- A coloured accent for the outside of an exoskeleton's right thigh. It carries no load, but trousers and door frames brush past it.
- Datum: hip axis; y forward, z up along the thigh.
- It sits on the upper thigh cover. That face is flat down to z −139, then curves inward with a radius of 500 mm. The cover ends at z −212.
- A round hip cap, 145 mm across, is centred on the axis.
- Fine grooves in the cover run behind it: the nearest passes (−50, −118), (−16, −160) and (4, −209).
- It should lead the eye from behind the hip cap down to the front of the thigh's waist.
- Quantity: one a year.

The strip has to lie on a face that starts flat and then bends away, so its back is taken directly from the cover's surface. Sintered PA12 gives that shape without a tool, and it is painted orange.

It is 1.2 mm thick, so little stands out to catch on clothing. The outline is a curved stripe from (−46, −76) through (−2, −135) to (27, −205). It tapers from 28 mm at the hip through 14 mm to 5 mm at the waist.

The wide end stays about 4 mm outside the hip cap's edge, and the narrow end stops about 5 mm above the end of the cover. The whole stripe runs ahead of the grooves. It has no holes or pegs: the matching back gives the full area for adhesive.

The part in CadQuery (millimetres):

```python
"""Right thigh trim upper."""

import math
import cadquery as cq

HIP_X, KNEE_X = 298, 270  # zero planes of the two rotary drives
COVER_Z = (-74, 29)
OUTER_CRANK = (-192, -322)
CRANK_R = 500
PROUD = 1.2
THIGH_TRIM = ((-46, -76), (-2, -135), (27, -205), (28, 14, 5))


def polar(r, angle):
    return r * math.cos(math.radians(angle)), r * math.sin(math.radians(angle))


def sliver(start, middle, end, width):
    """A curved stripe through three points, with its width at each; both ends are cut straight."""
    along = (cq.Vector(*end) - cq.Vector(*start)).normalized()
    side = along.cross(cq.Vector(0, 0, 1))
    a = [cq.Vector(*p) + side * (w / 2) for p, w in zip((start, middle, end), width)]
    b = [cq.Vector(*p) - side * (w / 2) for p, w in zip((start, middle, end), width)]
    return (
        cq.Workplane("YZ", origin=(285, 0, 0))
        .moveTo(a[0].x, a[0].y)
        .threePointArc((a[1].x, a[1].y), (a[2].x, a[2].y))
        .lineTo(b[2].x, b[2].y)
        .threePointArc((b[1].x, b[1].y), (b[0].x, b[0].y))
        .close()
    )


def outer_layer(proud):
    """The layer on the outer face of the thigh, flat over the hip drive and bending in below it."""
    x = HIP_X + COVER_Z[1]
    lean = math.degrees(math.atan2(HIP_X - KNEE_X, OUTER_CRANK[0] - OUTER_CRANK[1]))
    bend_z = OUTER_CRANK[0] + CRANK_R * math.tan(math.radians(lean / 2))
    (mx, mz), (ex, ez) = polar(CRANK_R, -lean / 2), polar(CRANK_R, -lean)
    middle = (x - CRANK_R + mx, bend_z + mz)
    end = (x - CRANK_R + ex, bend_z + ez)
    return (
        cq.Workplane("XZ")
        .moveTo(x, 0)
        .lineTo(x, bend_z)
        .threePointArc(middle, end)
        .lineTo(end[0] + proud, end[1])
        .threePointArc((middle[0] + proud, middle[1]), (x + proud, bend_z))
        .lineTo(x + proud, 0)
        .close()
        .extrude(90, both=True)
    )


result = sliver(*THIGH_TRIM).extrude(55).intersect(outer_layer(PROUD))
```
